A loader's deck is a 10 mm steel plate that carries a sliding stock table. It needs cross members underneath, welded to it and to the side skirts, whose inner faces are 1,484 apart.

Measured from the member's middle, it rests on two upright 5 mm webs, at -155 and +735. Their top edges lie 100 below the plate's underside. The left end therefore hangs far out. The deck's front and rear skirts are bolted to the legs folded from these webs, which keeps the right end from lifting.

Worst case, with the table run fully left: 1.3 kN down at -652, and another 1.3 kN at -42. The deck should not dip by more than half a millimetre there. The whole deck is coated after welding. Quantity: 800 a year.

The overhang decides the section: 1.3 kN acts 497 outside the left web, a moment of 646 N m. The height is given as 100 by the gap between plate and webs, so I choose width and wall.

A rectangular tube 50 x 100 x 6 has a section modulus of 36.8 cm³ with its rounded corners, so the stress is 18 MPa. Stiffness matters more. Taken alone, without help from the deck plate, the member dips 0.38 mm under the outer load.

S235 tube welds readily to plate and skirts, and needs only sawing to 1,484 and one hole. Both ends are closed by the skirts, so one 6.6 hole in the middle of the underside vents the tube during welding and coating.

CAD program (build123d, mm):

```python
"""Deck bearer."""

from build123d import *

CLEAR = {3: 3.4, 4: 4.5, 5: 5.5, 6: 6.6, 8: 9, 10: 11, 16: 17.5}
DECK_WIDTH = 1500
SKIRT_T = 8
BEARER_W, BEARER_H, BEARER_WALL = 50, 100, 6  # cross tubes under the deck
TUBE_R = 10
X, Y, Z = Vector(1, 0, 0), Vector(0, 1, 0), Vector(0, 0, 1)
HANGING = (Align.CENTER, Align.CENTER, Align.MAX)


def facing(point, out, along=None):
    """A place whose z points along out and whose x along the second direction."""
    return Plane(point, x_dir=along or (Y if abs(out.X) > 0.5 else X), z_dir=out).location


def seats(out, x, y, z, along=None):
    """Places on a grid that face out; each coordinate is one number or several."""
    xs, ys, zs = ([v] if isinstance(v, (int, float)) else v for v in (x, y, z))
    return [facing((a, b, c), out, along) for a in xs for b in ys for c in zs]


def drill(places, d, depth):
    with Locations(places):
        Cylinder(d / 2, depth, align=HANGING, mode=Mode.SUBTRACT)


def box_tube(w, h, wall, r):
    with BuildSketch() as section:
        RectangleRounded(w, h, r)
        RectangleRounded(w - 2 * wall, h - 2 * wall, r - wall, mode=Mode.SUBTRACT)
    return section.sketch


with BuildPart() as part:
    extrude(Plane.YZ * box_tube(BEARER_W, BEARER_H, BEARER_WALL, TUBE_R), DECK_WIDTH / 2 - SKIRT_T, both=True)
    drill(seats(-Z, 0, 0, -BEARER_H / 2), CLEAR[6], BEARER_WALL)  # vents the closed tube

result = part.part
```
